- A fixed axle on which a toy robot's foot turns; it also gives the foot its two resting poses, 90° apart, and stops it there.
- Datum: middle of the foot on the ankle axis, y along it; standing pose, toe −x, up +z; mm.
- Wing: 6.4 square seats on both sides, |y| 12.8 to 17.0, closed over the axle at assembly.
- Foot: ABS bores of Ø9.3, out to |y| 12.4.
- Stop rib in the foot: 2 wide at y −7.4, lower face at z 2.5, reaching 10.5 from the axis. The foot turns so that its toe goes down.
- Click spring in the foot: an acetal leaf 5 wide at y −7.4, back at z −12.15, tip of its bump 2.5 above that back, with 45° flanks; rate 8.6 N/mm.
- Twist on the foot: 0.34 N m. Pull: 67 N.
- 300,000 a year.

The foot's bores, spring and stop all rub on this piece. Acetal slides well on the ABS of the bores and the stop without grease, and injection moulding forms the whole axle at once. The spring is acetal too, and that pair wears faster and may squeak; under the leaf's 7.3 N at most, and turned slowly by hand, this is bearable.

The shaft is 9 mm in diameter at the sector, tapers slightly outward and ends in 6.3 mm squares, which the wing seats hold against turning. No screw or cement is needed.

At y −7.4 it carries a sector of 10.5 mm radius and 3.4 mm width. Two notches, one facing down and one to the rear, give the poses 90° apart. At that radius the leaf bends 0.35 mm in a notch and 0.85 mm between them.

The sector's end faces lie at z 2.5 and x −2.5. The foot's rib rests on the first when standing and meets the second after the quarter turn. The 0.34 N m twist puts about 45 N on such a face.

A 3.4 mm bore runs right through, cored by two pins, so that the thick shaft cools without sinks.

The model, in build123d:

```python
"""Ankle axle. Keyed in the wing by its flats. Its sector has a notch for each pose, and the two ends of it stop the quarter turn"""

import math
from build123d import *

LEFT = -1
RIGHT = 1
FAR = 45  # past every face of the axle
DRAFT = 0.6
SEAT_PLAY = 0.1
LEAF_WIDTH = 5
BUMP_R = 0.5
NOTCH = 0.5
FLANK = 45
CUTOUT_HALF = 12.8
ANKLE_R = 4.5
ANKLE_BORE = 3.4
ANKLE_HALF = 16.6
ANKLE_FLAT = 3.15
CAM_R, CAM_Y, CAM_WIDTH, CAM_LAP = 10.5, -7.4, 3.4, 2.5
BASE = (Align.CENTER, Align.CENTER, Align.MIN)


def tan(degrees):
    return math.tan(math.radians(degrees))


def about(centre, half):
    return centre - half, centre + half


def block(x, y, z, along="X", draft=DRAFT):
    """A box that narrows along one axis from the first value of that span to the second; a negative draft widens it."""
    spans, k = (x, y, z), "XYZ".index(along)
    start, end = spans[k][::1 if draft >= 0 else -1]
    grow = 2 * abs(end - start) * tan(max(-draft, 0))
    centre = [start if i == k else sum(span) / 2 for i, span in enumerate(spans)]
    units = [Vector(1, 0, 0), Vector(0, 1, 0), Vector(0, 0, 1)] * 2
    first, second = (spans * 2)[k + 1:k + 3]
    with BuildPart() as box:
        with BuildSketch(Plane(centre, x_dir=units[k + 1], z_dir=units[k] * math.copysign(1, end - start))):
            Rectangle(abs(first[1] - first[0]) + grow, abs(second[1] - second[0]) + grow)
        extrude(amount=abs(end - start), taper=abs(draft))
    return box.part


def peg(plane, d, length, draft=DRAFT):
    """A round pin that stands on the plane, and widens by the draft."""
    with BuildPart(plane) as pin:
        if draft:
            Cone(d / 2, d / 2 + length * tan(draft), length, align=BASE)
        else:
            Cylinder(d / 2, length, align=BASE)
    return pin.part


def drum_y(x, z, r, y):
    return peg(Plane((x, y[0], z), x_dir=(0, 0, -1), z_dir=(0, 1, 0)), 2 * r, y[1] - y[0], 0)


def wedge(flank, tip):
    """Half the width that a flank of this angle has 1 mm up, and the height at which it would end sharp over a round tip."""
    return 1 / tan(flank), tip + BUMP_R / math.cos(math.radians(flank)) - BUMP_R


def click_notch(plane, length, flank=FLANK):
    """The groove that the bump of a click spring drops into. The plane lies on the cam, facing out of it."""
    spread, depth = wedge(flank, NOTCH)
    with BuildPart() as notch:
        with BuildSketch(Plane(plane.origin, x_dir=plane.x_dir, z_dir=-plane.y_dir)):
            Polygon((0, -depth), (spread * (depth + 0.3), 0.3), (-spread * (depth + 0.3), 0.3), align=None)
        extrude(amount=length / 2, both=True)
    return notch.part


with BuildPart() as axle:
    for s in (LEFT, RIGHT):
        start = Plane((0, CAM_Y, 0), x_dir=(1, 0, 0), z_dir=(0, s, 0))
        add(peg(start, 2 * ANKLE_R, ANKLE_HALF - s * CAM_Y, -DRAFT))
    with BuildSketch(Plane.XZ.offset(-CAM_Y)):
        Circle(CAM_R)
        with Locations((-CAM_LAP, CAM_LAP)):
            Rectangle(FAR, FAR, align=(Align.MIN, Align.MAX), mode=Mode.INTERSECT)
    extrude(amount=CAM_WIDTH / 2, both=True)
    for s in (LEFT, RIGHT):
        end = (s * (CUTOUT_HALF - SEAT_PLAY), s * FAR)
        add(drum_y(0, 0, CAM_R, sorted(end)) - block(about(0, ANKLE_FLAT), end, about(0, ANKLE_FLAT), "Y"), mode=Mode.SUBTRACT)
        add(peg(Plane((0, 0, 0), x_dir=(1, 0, 0), z_dir=(0, s, 0)), ANKLE_BORE, FAR), mode=Mode.SUBTRACT)
    add(click_notch(Plane((0, CAM_Y, -CAM_R), x_dir=(1, 0, 0), z_dir=(0, 0, -1)), LEAF_WIDTH), mode=Mode.SUBTRACT)
    add(click_notch(Plane((CAM_R, CAM_Y, 0), x_dir=(0, 0, 1), z_dir=(1, 0, 0)), LEAF_WIDTH), mode=Mode.SUBTRACT)

result = axle.part
```
